A quadcopter's propeller is clamped to its motor by a nut that also forms the nose of the rotor.

- Stud: M5 × 0.8, right-hand, standing 6 to 10 mm above the propeller's hub, depending on the hub's thickness.
- Hub: glass-filled nylon, 13 mm across, with a 5 mm bore.
- The clamp must pass 0.15 N m by friction, taken as 0.2, on the hub's face.
- It turns at 8,500 rpm close to people's hands, so no corners or edges that catch.
- Propellers are changed on site. Tightening may need no more than a 2 mm pin or hexagon key.

For 0.15 N m at a mean radius of 4.1 mm and a friction of 0.2, the clamp needs about 180 N. A face 11.5 mm across, less the 5 mm hole, spreads that at about 2 MPa, which the nylon bears, and it stays within the 13 mm hub.

The outside is a smooth ogive, 15 mm high, that runs into a 3 mm tip radius. With no flats for a spanner, it gets a 2.4 mm cross hole for a pin or key. A 2 mm hole would leave no play for a 2 mm pin, and a 2 mm hexagon key, about 2.3 mm over its corners, wouldn't go in. I place the hole's middle 11.3 mm up. It then starts 10.1 mm up, just beyond the 10 mm of thread, so it doesn't cut the turns that carry load. The thread takes the longest stud, and 2.4 mm of metal remains over the drill's point.

It is turned from 6061 bar, so thread and nose share one axis, and then anodised black.

CAD program (build123d, mm):

```python
"""Spinner."""

from build123d import *

STUD_D = 5
STUD_PITCH = 0.8
SPINNER_D, SPINNER_H, SPINNER_TIP = 11.5, 15, 3
SPINNER_THREAD, SPINNER_DRILL, TOMMY_D, TOMMY_Z = 10, 11.3, 2.4, 11.3  # the cross hole passes a 2 mm hexagon key, corners and all
SPINNER_R = ((SPINNER_H - SPINNER_TIP) ** 2 + SPINNER_D ** 2 / 4 - SPINNER_TIP ** 2) / (SPINNER_D - 2 * SPINNER_TIP)
CUT = Mode.SUBTRACT


def spinner_shoulder():
    """Radius and height at which the flank runs into the tip."""
    share = SPINNER_R / (SPINNER_R - SPINNER_TIP)
    return (SPINNER_R - SPINNER_D / 2) * (share - 1), (SPINNER_H - SPINNER_TIP) * share


core = (STUD_D - STUD_PITCH) / 2
with BuildPart() as spinner:
    with BuildSketch(Plane.XZ):
        with BuildLine():
            Polyline((0, SPINNER_H), (0, SPINNER_DRILL + 0.6 * core), (core, SPINNER_DRILL), (core, SPINNER_THREAD),
                     (STUD_D / 2, SPINNER_THREAD), (STUD_D / 2, 0), (SPINNER_D / 2, 0))
            RadiusArc((SPINNER_D / 2, 0), spinner_shoulder(), -SPINNER_R)
            RadiusArc(spinner_shoulder(), (0, SPINNER_H), -SPINNER_TIP)
        make_face()
    revolve(axis=Axis.Z)
    with Locations((0, 0, TOMMY_Z)):
        Cylinder(TOMMY_D / 2, SPINNER_D, rotation=(0, 90, 0), mode=CUT)

result = spinner.part
```
